Purpose: hold a drone's lift motor on the end of its arm, and house the speed controller beneath it.

Datum: the point on the arm's axis below the motor; x points outward.
- Arm tube, 30 mm outside, ending at x -49. One side has a 3.6 mm hole at x -56.5 that sets the mount upright.
- A wedge 52 mm across lies under the motor, its flat underside 17.5 mm above the axis. The motor leans 3 degrees outward from square.
- Along that lean come four M4 screws on a 38 mm circle, two 3 mm dowels 21 mm either side, and a lead sleeve of 8.6 mm, 20 mm inboard.
- Controller: 58 x 30 x 14 mm, centred at x 3, lying on a removable cover below. Its leads come through the tube.
- Peak loads: 125 N lift, 4 N m motor torque.
- Rain and pesticide mist reach it.
- Yearly need: 1,600.

Two jobs meet here, so I make one block of 6061-T6 with a split clamp at one end and a box at the other. It is milled: 1,600 a year is few for a casting tool, and the tube bore needs machining anyway.

The clamp holds 61 mm of tube. A horizontal slit is sawn into each side, and six M3 screws close it. At the clamp's mouth lift gives 125 N x 0.11 m = 14 N m. A set screw in an M5 thread finds the tube's hole and fixes the angle.

The box is open below, with a pocket of 81 x 36 mm and 29.5 mm depth, so that the leads can bend above the controller. A 24 mm bore joins it to the tube and leaves a shoulder for the tube's end.

The roof is 4 mm thick. Motor holes run at the 3-degree lean, and each has an 8 mm spot face so that the screw head sits square; about 2.1 mm remains at the thinnest. Six blind M3 threads take the cover.

The part in CadQuery (millimetres):

```python
"""Motor mount."""

import cadquery as cq

LEAD_IN = 0.5
DOWEL_PLAY = 0.1
CLEAR = {3: 3.4, 4: 4.5, 5: 5.5, 6: 6.6}  # ISO 273, medium
PITCH = {3: 0.5, 4: 0.7, 5: 0.8, 6: 1.0}  # ISO 261, coarse
CABLE_BORE = 24
TUBE_D = 30
MOUNT_END, MOUNT_BOX, MOUNT_CLAMP, MOUNT_SEAT = 43, -52, -110, -49
MOUNT_W, MOUNT_TOP, MOUNT_BOTTOM, MOUNT_BOSS, MOUNT_DECK = 42, 17.5, -16, 27, 4
CLAMP_H, CLAMP_SLIT, SLIT_SAW, SLIT_END = 24, 1.5, 25, (-72, 26.5)
DOG_X = -56.5
CLAMP_SCREWS = [(x, y) for x in (-102, -86, -70) for y in (-17.8, 17.8)]
COVER_SCREWS = [(x, j * y) for x, y in ((-47.5, 16.5), (0, 22.5), (38.5, 16.5)) for j in (-1, 1)]
POCKET = (81, 36, 6.5)
POCKET_X = -4.5
WEDGE_ANGLE, WEDGE_T, SPOT_FACE = 3, 10, (8, 13)
MOTOR_DOWEL, MOTOR_DOWELS, DOWEL_DEPTH = (3, 16), [(0, -21), (0, 21)], 4
MOTOR_PCD = 38
LEAD_X = -20
LEAD_D = 12


def core_depth(size, thread):
    return thread + 3 * PITCH[size]


def blind_thread(body, plane, points, size, thread):
    start = cq.Workplane(plane).pushPoints(points)
    return (
        body
        .cut(start.circle(size / 2).extrude(thread))
        .cut(start.circle((size - PITCH[size]) / 2).extrude(core_depth(size, thread)))
    )


MOTOR_ON_MOUNT = cq.Location((0, 0, MOUNT_TOP), (0, 1, 0), WEDGE_ANGLE) * cq.Location((0, 0, WEDGE_T))

foot = cq.Plane(MOTOR_ON_MOUNT)
bottom = cq.Plane(origin=(0, 0, MOUNT_BOTTOM), xDir=(1, 0, 0), normal=(0, 0, 1))

housing = (
    cq.Workplane(bottom)
    .center((MOUNT_END + MOUNT_BOX) / 2, 0)
    .rect(MOUNT_END - MOUNT_BOX, MOUNT_W)
    .extrude(MOUNT_TOP - MOUNT_BOTTOM)
    .union(cq.Workplane(bottom).circle(MOUNT_BOSS).extrude(MOUNT_TOP - MOUNT_BOTTOM))
    .edges("|Z").filter(lambda e: abs(e.Center().x) < MOUNT_BOSS).fillet(9)
    .edges("|Z and >X").fillet(4)
)

clamp_start = cq.Workplane("YZ", origin=(MOUNT_CLAMP, 0, 0))
clamp = (
    clamp_start.rect(MOUNT_W, CLAMP_H).extrude(MOUNT_BOX - MOUNT_CLAMP)
    .union(clamp_start.circle(MOUNT_TOP).extrude(MOUNT_BOX - MOUNT_CLAMP))
    .edges("|X").filter(lambda e: abs(e.Center().y) < MOUNT_TOP).fillet(6.2)
)

# bay of the speed controller
pocket = (
    cq.Workplane(bottom)
    .center(POCKET_X, 0)
    .rect(POCKET[0], POCKET[1])
    .extrude(MOUNT_TOP - MOUNT_DECK - MOUNT_BOTTOM)
    .edges("|Z").fillet(POCKET[2])
)

bore = (
    cq.Workplane("XY")
    .polyline([
        (MOUNT_CLAMP, 0),
        (MOUNT_CLAMP, TUBE_D / 2 + LEAD_IN),
        (MOUNT_CLAMP + LEAD_IN, TUBE_D / 2),
        (MOUNT_SEAT, TUBE_D / 2),
        (MOUNT_SEAT, CABLE_BORE / 2),
        (MOUNT_SEAT + 14, CABLE_BORE / 2),
        (MOUNT_SEAT + 14, 0),
    ])
    .close()
    .revolve(360, (0, 0, 0), (1, 0, 0))
)

slit = (
    cq.Workplane("XY")
    .pushPoints([(MOUNT_CLAMP, j * SLIT_END[1]) for j in (-1, 1)])
    .slot2D(2 * (SLIT_END[0] - MOUNT_CLAMP) + SLIT_SAW, SLIT_SAW)
    .extrude(CLAMP_SLIT / 2, both=True)
)

mount = housing.union(clamp).cut(pocket).cut(bore).cut(slit)

clamp_screws = cq.Workplane("XY").pushPoints(CLAMP_SCREWS)
mount = (
    mount
    .cut(clamp_screws.circle(CLEAR[3] / 2).extrude(CLAMP_H))
    .cut(clamp_screws.circle(3 / 2).extrude(-CLAMP_H))
)
mount = blind_thread(mount, bottom, COVER_SCREWS, 3, 7.5)

motor_screws = cq.Workplane(foot).polarArray(MOTOR_PCD / 2, 45, 360, 4).circle(CLEAR[4] / 2).extrude(-20)
spot_faces = (
    cq.Workplane(foot)
    .workplane(offset=-SPOT_FACE[1])
    .polarArray(MOTOR_PCD / 2, 45, 360, 4)
    .circle(SPOT_FACE[0] / 2)
    .extrude(-5)
)
lead_hole = cq.Workplane(foot).center(LEAD_X, 0).circle(LEAD_D / 2).extrude(-20)
dog_hole = cq.Workplane("XZ").center(DOG_X, 0).circle(5 / 2).extrude(-MOUNT_W / 2)
dowel_holes = (
    cq.Workplane(foot)
    .pushPoints(MOTOR_DOWELS)
    .circle((MOTOR_DOWEL[0] + DOWEL_PLAY) / 2)
    .extrude(-(WEDGE_T + DOWEL_DEPTH))
)
mount = mount.cut(motor_screws).cut(spot_faces).cut(lead_hole).cut(dog_hole).cut(dowel_holes)

result = mount
```
